Design the upright between a dresser's left and middle doors. Both doors latch on it; neither hangs from it. Heights are from the bottom rail's top edge.

- Bottom rail: mortise 26 mm deep. Upper rail, underside at 536 mm: a notch 52.2 wide and 12 high through its full 22 mm thickness, then a mortise 12 deep. Both mortises are 8 thick, 48.4 long, 7 mm behind the face.
- Two catch plates at 351 mm, each a 41 mm disc cut off straight at the post's edge, with its centre 5 mm inside that edge. Two 2.5 by 16 screws each, 8 mm inward of the centre and 12 above and below it.
- A shelf behind, mid-height 271 mm, with an 8 by 30 dowel standing 18 mm in it. It puts about 60 N on the post.
- A plinth upstand covers the lowest 55 mm of the face.

Up to 600 N comes down from the counter. We make 40 a year.

Two catch plates side by side take 2 × 25.5 = 51 mm, so the 52 width that fits the notch just holds them, with 1 mm between.

The post is pine, 22 thick and 548 long between shoulders. Its top 12 mm enters the notch at full section, so the upper rail cannot shift sideways on it. Above that is an 11 mm stub tenon, and at the foot a 25 mm one, both 42 wide and 7.8 thick. Outside the mortises about 720 mm² of the foot and 757 mm² of the top bear on the rails, so 600 N gives 0.8 MPa at either end.

Both front edges have a 6 mm bevel, which softens the corners that hands brush at the latches. The flat between them is 40 wide, and the catch screws, 13 mm either side of centre, land well inside it. The price is that the plates' outer 6 mm stand free over the bevels. The bevels stop at the upper rail's underside, 536 mm up, where a chisel squares their ends. Run on into the notch, they would leave an open corner, 6 mm wide and deep and 12 high, on each side of the post in that rail's face.

At the rear, an 8 mm hole 13 deep takes the dowel's 12 mm. The 60 N bears on it at about 0.6 MPa. The tenons are routed from both faces.

The part in CadQuery (millimetres):

```python
"""Post left."""

import cadquery as cq

T = 22  # thickness
FIT = 0.2
TENON_T, TENON_L, STUB_L, GLUE_ROOM = 8, 25, 11, 1
SHOULDER = 5
DOWEL_D = 8
DOWEL_IN = 12
SMALL_SCREW = (2.5, 16)
PILOT = {4.5: 3, 4: 2.8, 3.5: 2.5, 3: 2, 2.5: 1.8}
CUPBOARD_Z = 360
POST_W = 52
POST_LAP = 12
POST_BEVEL = 6
PLINTH_H = 100
MID_Z = 636
POST_H = MID_Z + POST_LAP - PLINTH_H
CATCH_Z = 451
PIVOT = 5
CATCH_T = 2.5
PLATE_SCREWS = [(-8, -12), (-8, 12)]


def post(catch_sides):
    body = (
        cq.Workplane("XY")
        .box(POST_W, T, POST_H - POST_LAP, centered=(True, False, False))
        .faces("<Y")
        .edges("|Z")
        .chamfer(POST_BEVEL)
    )
    lap = (  # unbevelled, to fill the upper rail's notch
        cq.Workplane("XY", origin=(0, 0, POST_H - POST_LAP))
        .box(POST_W, T, POST_LAP, centered=(True, False, False))
    )
    tenons = (
        cq.Workplane("XY", origin=(0, T / 2, -TENON_L))
        .box(
            POST_W - 2 * SHOULDER,
            TENON_T - FIT,
            TENON_L + POST_H + STUB_L,
            centered=(True, True, False),
        )
    )
    dowel = (
        cq.Workplane("XZ", origin=(0, T, 0))
        .center(0, CUPBOARD_Z + T / 2 - PLINTH_H)
        .circle(DOWEL_D / 2)
        .extrude(DOWEL_IN + GLUE_ROOM)
    )
    pilots = (
        cq.Workplane("XZ")
        .pushPoints([
            (side * (POST_W / 2 - PIVOT + x), CATCH_Z - PLINTH_H + z)
            for side in catch_sides
            for x, z in PLATE_SCREWS
        ])
        .circle(PILOT[SMALL_SCREW[0]] / 2)
        .extrude(-(SMALL_SCREW[1] - CATCH_T + 1))
    )
    return body.union(lap).union(tenons).cut(dowel).cut(pilots)


result = post((-1, 1))
```
